- Closes the back of a round steam chamber and carries all its pipe ports.
- Welded edge to edge to a shell of 250 mm bore and 2 mm wall. This joint is the datum, together with the chamber's axis.
- Seven port bosses, 20 mm in diameter and parallel to the axis, are welded through it. Six stand on a 75 mm radius, 60° apart, the first straight up; they reach from 44 to 76 mm behind the joint. One is on the axis, from 56 to 88 mm.
- Four 5 mm wire ends of a loose instrument rack stop against its inside, 104 mm off the axis.
- 2.4 bar inside at 138 °C, then vacuum, in every cycle.
- 1,500 needed a year.

A flat end of 2 mm would see 0.75 × 0.24 × 125² / 2² = 700 MPa, so the end is domed.

- The crown has an inside radius of 250 mm and the knuckle 25 mm. The crown then carries 0.24 × 250 / (2 × 2) = 15 MPa, or 20 MPa where two ports leave 55 of 75 mm. The knuckle, with the usual shape factor of 1.54, carries 23 MPa.
- The dome is 63 mm deep inside. At the 75 mm radius its wall lies about 52 mm behind the joint, so every boss passes through it.
- A 15 mm straight skirt keeps the weld away from the knuckle and gives it an edge that matches the shell.
- Stainless 304 welds to shell and bosses. Spinning needs one former, which suits 1,500 a year better than a set of press dies.
- The 20 mm holes are drilled after spinning, as the metal flow would pull them out of shape.

The part in CadQuery (millimetres):

```python
"""Dished end. The origin is on the chamber's axis at the joint with the shell; z points to the back, y down."""

from math import atan2, cos, pi, radians, sin, sqrt
import cadquery as cq

BORE, WALL = 250, 2
CROWN_R, KNUCKLE_R, SKIRT = 250, 25, 15
BOSS_D = 20
PORT_R = 75
PORT_ANGLES = dict(air=30, safety=90, steam=150, pressure=210, drain=270, probe=330)
PORTS = {name: (PORT_R * cos(radians(a)), -PORT_R * sin(radians(a))) for name, a in PORT_ANGLES.items()}
PORTS["switch"] = (0, 0)


def head_arcs(grow):
    """Knuckle and crown of the torispherical end, grow outside its inner face: start, middle and end of each, as (r, z)."""
    knuckle = (BORE / 2 - KNUCKLE_R, SKIRT)
    crown = (0, SKIRT - sqrt((CROWN_R - KNUCKLE_R) ** 2 - knuckle[0] ** 2))
    joint = atan2(knuckle[1] - crown[1], knuckle[0])
    return [[(x + (r + grow) * cos(a), z + (r + grow) * sin(a)) for a in (start, (start + end) / 2, end)]
            for (x, z), r, start, end in ((knuckle, KNUCKLE_R, 0, joint), (crown, CROWN_R, joint, pi / 2))]


def head(grow):
    knuckle, crown = head_arcs(grow)
    return (
        cq.Workplane("XZ")
        .lineTo(knuckle[0][0], 0)
        .lineTo(*knuckle[0])
        .threePointArc(*knuckle[1:])
        .threePointArc(crown[1], (0, crown[2][1]))
        .close()
        .revolve(360, (0, 0), (0, 1))
    )


ports = cq.Workplane("XY").pushPoints(list(PORTS.values())).circle(BOSS_D / 2).extrude(80)

result = head(WALL).cut(head(0)).cut(ports)
```
